The shaft links a strain wave gear's cup to the tool flange of a robot wrist, through a crossed roller bearing. Take the bearing's rear face as z = 0, with the tool on the plus side. The bearing has a 30 mm bore, is 10 mm wide, and must have its inner ring clamped between this shaft and the flange. The cup's floor lies against the shaft at z = −2.5; it has an 11 mm centre hole, 3 mm deep, and six holes for M4 on a 17 mm circle. The tool flange seats at z = 10 with six M4 on the same circle, a 9 mm spigot 2.5 mm long, and a slot for a 3 mm dowel 12 mm off the axis, midway between two screws. Round the shaft, the housing leaves 48 mm from z = −3 to 0. The drive reverses at up to 23 N m. A year's output is 1,000 shafts.

Torque passes by friction, from six M4 screws at each end. At the cup it acts on the screws' own circle: 23/0.0085/6 = 450 N per screw. At the flange it acts on the faces of the bearing's inner ring, about 16 mm off the axis: 23/0.016/6 = 240 N per screw. Steel C45 gives the short threads enough strength, and turning suits the shape.

The shaft is only 12 mm long from the cup's seat to its front end, while each threaded hole is drilled about 8 mm deep. Holes in line would meet, so the two circles are turned 30° against each other.

A collar 36 mm across and 2.5 thick backs the bearing's inner ring. The 30 mm journal ends at z = 9.5, half a millimetre inside the ring, so the tool flange bears on the ring and clamps it. An 11 mm spigot, 2 mm long, centres the cup, and a 9 mm recess centres the flange. The dowel is pressed in 3 mm deep and only sets the flange's angle.

The part in FreeCAD (millimetres):

```python
"""Output shaft. Here z counts from the wrist centre, with the tool on the plus side; the bearing's rear face, the brief's z = 0, lies at z = 69."""

import math
import FreeCAD as App
import Part
from FreeCAD import Vector

Z = Vector(0, 0, 1)


def ring(d, count, start=0):
    return [(d / 2 * math.cos(a), d / 2 * math.sin(a)) for a in (math.radians(start + 360 * k / count) for k in range(count))]


def polar(r, degrees):
    return ring(2 * r, 1, degrees)[0]


def drilled_depth(d, depth, kind):
    """How deep the drill's full diameter goes."""
    return depth + (3 * PITCH[d] if kind == "tapped" else min(2, d / 5))


def drill_size(d, kind):
    return round(d - (PITCH[d] - 0.01 if kind == "tapped" else 0.2), 1)


PITCH = {2.5: 0.45, 3: 0.5, 4: 0.7, 5: 0.8, 6: 1, 8: 1.25, 10: 1.5, 12: 1.75, 14: 2, 16: 2, 20: 2.5}
LEAD = 0.5
SNUG = 0.003
NIP = 0.5  # a retainer stands off its housing, and a clamp off its shaft, so that they grip the rings of a roller bearing
DOWEL_GRIP = 0.01
PILOT_FIT = 0.005
FLANGE_DOWEL = (3, 6)
# A cup-type strain wave set. Its size "cup" is the distance from the circular spline's seat to the cup's floor.
WAVE_14 = dict(cup=18.5, pilot=11, out_pcd=17, out_screw=4)
CUP_SPIGOT = 2


def cup_screws(wave):
    return ring(wave["out_pcd"], 6, 30)


TWIST_SPLINE_X = 48
TWIST_BEARING_X = 69
TWIST_BEARING = (30, 55, 10)
TWIST_CUP_X = TWIST_SPLINE_X + WAVE_14["cup"]
OUTPUT_X = TWIST_BEARING_X + TWIST_BEARING[2]
OUTPUT_SHAFT = [(0, TWIST_CUP_X - CUP_SPIGOT), (5.5 - PILOT_FIT, TWIST_CUP_X - CUP_SPIGOT, 0.3), (5.5 - PILOT_FIT, TWIST_CUP_X), (18, TWIST_CUP_X, 0.3), (18, TWIST_BEARING_X), (15 + SNUG, TWIST_BEARING_X),
                (15 + SNUG, OUTPUT_X - NIP, LEAD), (4.5, OUTPUT_X - NIP, 0.3), (4.5, 76), (0, 76)]
# Like holes in one face: the face's height, its normal out of the metal, places, diameter, depth, kind
OUTPUT_CUP_TAPS = (TWIST_CUP_X, -Z, cup_screws(WAVE_14), WAVE_14["out_screw"], 6, "tapped")
OUTPUT_TAPS = (OUTPUT_X - NIP, Z, ring(17, 6), 4, 6, "tapped")
OUTPUT_PIN_R, OUTPUT_PIN_ANGLE = 12, 90
OUTPUT_PIN = (OUTPUT_X - NIP, Z, [polar(OUTPUT_PIN_R, OUTPUT_PIN_ANGLE)], FLANGE_DOWEL[0] - DOWEL_GRIP, FLANGE_DOWEL[1] / 2, "reamed")


def drill(piece, *patterns):
    """Takes hole patterns out of a piece."""
    for height, normal, at, d, depth, kind in patterns:
        core, deep = drill_size(d, kind) / 2, drilled_depth(d, depth, kind)
        inward = normal * -1
        for x, y in at:
            mouth = Vector(x, y, height)
            tool = Part.makeCylinder(d / 2, depth + 1, mouth + normal, inward)
            tool = tool.fuse(Part.makeCylinder(core, deep, mouth, inward))
            tool = tool.fuse(Part.makeCone(core, 0, core * math.tan(math.radians(20)), mouth + inward * deep, inward))
            piece = piece.cut(tool.removeSplitter())
    return piece


def chamfered(corners):
    """A turned profile's points, with its chamfers worked out."""
    points = []
    for before, corner, after in zip(corners[-1:] + corners, corners, corners[1:] + corners[:1]):
        for other in (before, after) if len(corner) > 2 else ():
            share = corner[2] / math.dist(corner[:2], other[:2])
            points.append(tuple(round(c + (o - c) * share, 4) for c, o in zip(corner[:2], other[:2])))
        if len(corner) == 2:
            points.append(corner)
    return points


def turned(corners, *patterns):
    """A profile revolved about z, with its hole patterns."""
    points = [Vector(r, 0, z) for r, z in chamfered(corners)]
    profile = Part.Face(Part.makePolygon(points + points[:1]))
    return drill(profile.revolve(Vector(0, 0, 0), Z, 360), *patterns)


result = turned(OUTPUT_SHAFT, OUTPUT_CUP_TAPS, OUTPUT_TAPS, OUTPUT_PIN)
Part.show(result)
```
